The forearm and hand of a boxing robot are two facing sides, 20 mm apart on four M2 posts, and this is the side of one hand, 600 a year. From the centre of the elbow fork's underside, it meets M2 bolts 11 mm inboard and outboard, 6 mm to its own side of the middle; the posts lie 17 mm outboard at 37.5, 57 and 88.5 mm down, and 3 mm inboard at 88.5 mm. The hand must reach 85 mm or more below the fork, keep a strap with 0.2 kg from sliding off when the forearm points level forwards, and take blows, falls and up to 25 N square to the plate from a stalled elbow.

The sides face the way the elbow swings, so 25 N at the hand bends them flatwise. A single 1.5 mm sheet would yield; two, spaced by posts, share the load. Each is laser cut from 5052-H32 and has one fold, a flange 43 mm wide that bolts under the fork.

Even if the slim posts let each sheet bend by itself, the most is at the top of the large window, where 12.5 N × 78 mm acts on 18.2 mm of width: about 143 MPa, 11% under the 160 that ASTM B209 guarantees. A stall test must confirm it. No spare holes lie beside the top of that window: two of them, 17.5 mm down, would leave 13.6 mm of width under 12.5 N × 74 mm, or about 180 MPa. That is just under the typical yield near 190, but 12% over the guaranteed 160, so a soft sheet could stay bent after a stall. The facing side is this one mirrored, and has none there either.

The outline narrows from 43 mm at the fork to 16 mm at a neck, 69.5 mm down, then widens inboard by 10 mm into the hand. A strap settles at the neck, and the hand keeps it on. There are no fingers to break. The free corners have 2 mm radii, because they hit other robots. Two windows lighten the plate, and two spare holes take nothing.

The part in FreeCAD (millimetres):

```python
"""Forearm plate A. x runs outboard, and the hook lies toward -y. The origin is on the outer face, 11.5 mm to this side of the centre of the fork's underside."""

from math import cos, radians, sin
import FreeCAD as App
import Part
from FreeCAD import Vector

T = 1.5
SETBACK = 2 * T  # from a square corner to the start of its bend
M2_CLEAR = 2.2
POST_ARM = 20
FOREARM_L, FOREARM_OUT, FOREARM_IN, FOREARM_FLANGE, FOREARM_BOLT = 91.5, 20, -23, 8.5, (11, 6)
FOREARM_NECK, HOOK_IN, HOOK_L = (4, -69.5), -6, 10
FOREARM_WINDOW = [(-11, -12.5), (-1, -38.5), (11, -38.5), (11, -12.5)]
HOOK_WINDOW = [(4, -82.5), (13, -82.5), (13, -76)]
FOREARM_POSTS = [(17, -37.5), (17, -57), (17, -88.5), (-3, -88.5)]
FOREARM_HOLES = [(0.5, -47.5), (17, -77)]  # spare holes; none beside the top of the large window, where the sheet bends hardest
FOREARM_HALF = POST_ARM / 2 + T


def upright(shape):
    """The edges that run through the sheet's thickness."""
    return [e for e in shape.Edges if abs(e.CenterOfMass.z - T / 2) < 1e-4]


def outline(points, r=0):
    """A polygon with corners of radius r, as thick as the sheet."""
    corners = [Vector(x, y, 0) for x, y in points]
    shape = Part.Face(Part.makePolygon(corners + corners[:1])).extrude(Vector(0, 0, T))
    return shape.makeFillet(r, upright(shape)) if r else shape


def flange(x0, x1, height, r=2):
    """A plain flange along y = 0 and its bend, with the two free corners rounded."""
    def at(y, z):
        return Vector(x0, y, z)

    def bend(radius):
        a = radians(45)
        return at(-SETBACK + radius * sin(a), SETBACK - radius * cos(a))

    section = Part.Wire([
        Part.Arc(at(-SETBACK, 0), bend(SETBACK), at(0, SETBACK)).toShape(),
        Part.LineSegment(at(0, SETBACK), at(0, height)).toShape(),
        Part.LineSegment(at(0, height), at(-T, height)).toShape(),
        Part.LineSegment(at(-T, height), at(-T, SETBACK)).toShape(),
        Part.Arc(at(-T, SETBACK), bend(SETBACK - T), at(-SETBACK, T)).toShape(),
        Part.LineSegment(at(-SETBACK, T), at(-SETBACK, 0)).toShape(),
    ])
    shape = Part.Face(section).extrude(Vector(x1 - x0, 0, 0))
    corners = [e for e in shape.Edges
               if abs(e.CenterOfMass.y + T / 2) < 1e-4 and abs(e.CenterOfMass.z - height) < 1e-4]
    return shape.makeFillet(r, corners)


plate = outline([(FOREARM_OUT, -SETBACK), (FOREARM_IN, -SETBACK), (FOREARM_IN, -2 * SETBACK), FOREARM_NECK, (HOOK_IN, HOOK_L - FOREARM_L),
                 (HOOK_IN, -FOREARM_L), (FOREARM_OUT, -FOREARM_L)])
plate = plate.makeFillet(2, [e for e in upright(plate) if e.CenterOfMass.y < -SETBACK - 0.1])
plate = plate.fuse(flange(FOREARM_IN, FOREARM_OUT, FOREARM_FLANGE))

cuts = [outline(FOREARM_WINDOW, 1), outline(HOOK_WINDOW, 0.8)]
cuts += [Part.makeCylinder(M2_CLEAR / 2, T + 2, Vector(x, y, -1)) for x, y in FOREARM_POSTS + FOREARM_HOLES]
cuts += [Part.makeCylinder(M2_CLEAR / 2, T + 2, Vector(way * FOREARM_BOLT[0], 1, FOREARM_HALF - FOREARM_BOLT[1]), Vector(0, -1, 0))
         for way in (1, -1)]

result = plate.cut(cuts).removeSplitter()
Part.show(result)
```
